- Props a circuit breaker's main shaft in its closed position, and lets go when a half-shaft turns.
- Datum: the latch's pivot, 14 mm thick. Places are (rearward, up) in mm. Collars leave 6.4 mm of width.
- Main shaft's axis at (31, −111). Its roller, 20 mm across, stands at (−10.8, −107.3) closed and (1.3, −81.3) open.
- Half-shaft: 16 mm across, at (−24, 75), cut away to its axis where the tail passes.
- Soft stops, 14 mm across, at (−35.6, 34.9) and (−3.9, 49.5).
- A return spring from a post at (25.8, 44) pulls up on a 4 mm pin, 26 mm from the pivot.
- Load: 2.3 kN at rest, an estimated 5 kN on landing. The latch must fall in within the short time that a cam holds the roller clear.
- 2,000 a year.

The latch must hold firmly yet leave by itself. Its face is an arc about a point 6.6 mm in front of the pivot, so the load leans 3.5° and always pushes the latch off forward. The tail, 78 mm long, holds against this with 2,300 × 6.6 / 78 = 195 N on the half-shaft. Its round tip ends 0.3 mm short of the half-shaft's axis, so it passes once the notch has turned.

The rear flank is hollowed to a 52 mm radius about the main shaft, and rides on the roller while the breaker is open.

To fall in quickly it must be light: it's 6 mm thick, with three 13 mm holes in the prop. At the lowest hole about 40 mm² remain, which makes 125 MPa at 5 kN, before bending.

42CrMo4 is milled from a laser-cut blank and hardened for the roller and the half-shaft's edge; the bore is ground.

The model, in FreeCAD:

```python
"""Trip latch. A prop on the main shaft's roller. Its face is an arc about a point beside the pivot, so that the load throws it off evenly when the half-shaft lets go.
It is kept light, for it and the half-shaft must both fall in while the cam holds the roller down."""

import math
import FreeCAD as App
import Part
from FreeCAD import Vector

O = Vector(0, 0, 0)


def sin(angle):
    return math.sin(math.radians(angle))


def cos(angle):
    return math.cos(math.radians(angle))


def radial(centre, radius, angle):
    return centre + Vector(radius * cos(angle), radius * sin(angle), 0)


def heading(start, end):
    return math.degrees(math.atan2(end.y - start.y, end.x - start.x))


def swung(point, centre, angle):
    return radial(centre, centre.distanceToPoint(point), heading(centre, point) + angle)


MILLED_R = 3.5
MAIN = Vector(143, 117, 0)
MAIN_TURN = 40
LATCH_PIVOT = Vector(112, 228, 0)
LATCH_T = 6
LATCH_HORN = 26
PROP_LEAN, PROP_HOLE_D, PROP_HOLES = 3.5, 13, [Vector(-2, -36, 0), Vector(-3, -55, 0), Vector(-7, -73, 0)]
LATCH_BORE = 14
TRIP_ROLLER_D = 20
TRIP_ROLLER_R = 42
TRIP_ROLLER = radial(MAIN, TRIP_ROLLER_R, 135)
TRIP_SWING = 6.5
TRIP_SHAFT = Vector(88, 303, 0)
HALF_D = 16
TAIL_GAP = 0.3
TAIL_PLAY = 0.8
HOOK_R = 3
LATCH_HOOK = radial(LATCH_PIVOT, LATCH_HORN, 0)


def plate(edges):
    """A plate of the latch's thickness inside a closed run of edges."""
    return Part.Face(Part.Wire(edges)).extrude(Vector(0, 0, LATCH_T))


def belt(*circles):
    """The plate inside a belt laid anticlockwise round circles (centre, radius)."""
    pairs = list(zip(circles, circles[1:] + circles[:1]))
    normals = [heading(a, b) - math.degrees(math.acos((ra - rb) / a.distanceToPoint(b))) for (a, ra), (b, rb) in pairs]
    edges = []
    for ((a, ra), (b, rb)), arrive, leave in zip(pairs, normals[-1:] + normals[:-1], normals):
        middle = arrive + (leave - arrive) % 360 / 2
        edges.append(Part.Arc(*(radial(a, ra, t) for t in (arrive, middle, leave))).toShape())
        edges.append(Part.makeLine(radial(a, ra, leave), radial(b, rb, leave)))
    return plate(edges)


def holes(piece, d, *places):
    """Holes right through the piece, along z."""
    for place in places:
        piece = piece.cut(Part.makeCylinder(d / 2, LATCH_T + 2, place - Vector(0, 0, 1)))
    return piece


def upright_edges(piece):
    return [e for e in piece.Edges if e.BoundBox.ZLength > LATCH_T / 2]


def corner_at(piece, point):
    """The upright edge nearest to a point."""
    return min(upright_edges(piece), key=lambda e: e.CenterOfMass.distanceToPoint(point))


def inside_corners(piece):
    """The sharp corners of an outline that a cutter has to round."""
    return [e for e in upright_edges(piece) if sum(piece.isInside(radial(e.CenterOfMass, 0.05, a), 1e-6, False) for a in range(1, 360, 3)) > 61]


def latch_tail(half_shaft, wide):
    """The corners of a tail about its pivot: up the edge that faces the half-shaft, over the round tip, and down the heel."""
    way, reach = heading(LATCH_PIVOT, half_shaft), LATCH_PIVOT.distanceToPoint(half_shaft) - TAIL_GAP
    edge = way + math.degrees((HALF_D / 2 + TAIL_PLAY) / reach)
    heel = edge + math.degrees(wide / reach)
    return [radial(O, 11.5, edge - 90), radial(O, reach - 10, edge), *(radial(O, reach, a) for a in (edge, (edge + heel) / 2, heel)), radial(O, 11.5, heel + 90)]


TRIP_TAIL = latch_tail(TRIP_SHAFT, 11)


def latch(nose, tail, lightening=()):
    """A latch about its pivot, as it rests on its buffer. Under load its tail bears on the half-shaft's edge, with a bite of 1."""
    horn = LATCH_HOOK - LATCH_PIVOT
    side = plate([Part.Arc(*tail[2:5]).toShape(), *Part.makePolygon(tail[4:] + tail[:3]).Edges])
    arms = [belt((O, 12), (radial(horn, -9, 0), HOOK_R + 1)), belt((O, HOOK_R + 1), (horn, HOOK_R + 1))]
    piece = side.multiFuse(arms + [nose]).removeSplitter().Solids[0]
    piece = piece.makeFillet(MILLED_R, inside_corners(piece))
    piece = holes(piece, PROP_HOLE_D, *lightening)
    piece = holes(piece, LATCH_BORE, O)
    return holes(piece, 4, horn)


def thrown(point):
    return swung(point - LATCH_PIVOT, O, TRIP_SWING)


centre = swung(TRIP_ROLLER, MAIN, MAIN_TURN) - LATCH_PIVOT
normal = heading(centre, O) + PROP_LEAN
reach, roller_r = centre.distanceToPoint(O) * cos(PROP_LEAN), TRIP_ROLLER_D / 2
heel = radial(centre, 8, normal + 90)
knee = Vector(11, -60, 0)
prop = plate(Part.makePolygon([heel, radial(centre, 12, normal - 90), knee, Vector(11, 0, 0), Vector(-12, 0, 0), heel]).Edges)
prop = prop.makeFillet(10, [corner_at(prop, knee)])
prop = prop.common(Part.makeCylinder(reach - roller_r, LATCH_T, radial(centre, reach, normal)))
prop = prop.makeFillet(3, [corner_at(prop, heel)])
# the flank that rides on the roller while the breaker is open
prop = prop.cut(Part.makeCylinder(TRIP_ROLLER_R + roller_r, LATCH_T, thrown(MAIN)))

result = latch(prop, TRIP_TAIL, PROP_HOLES)
Part.show(result)
```
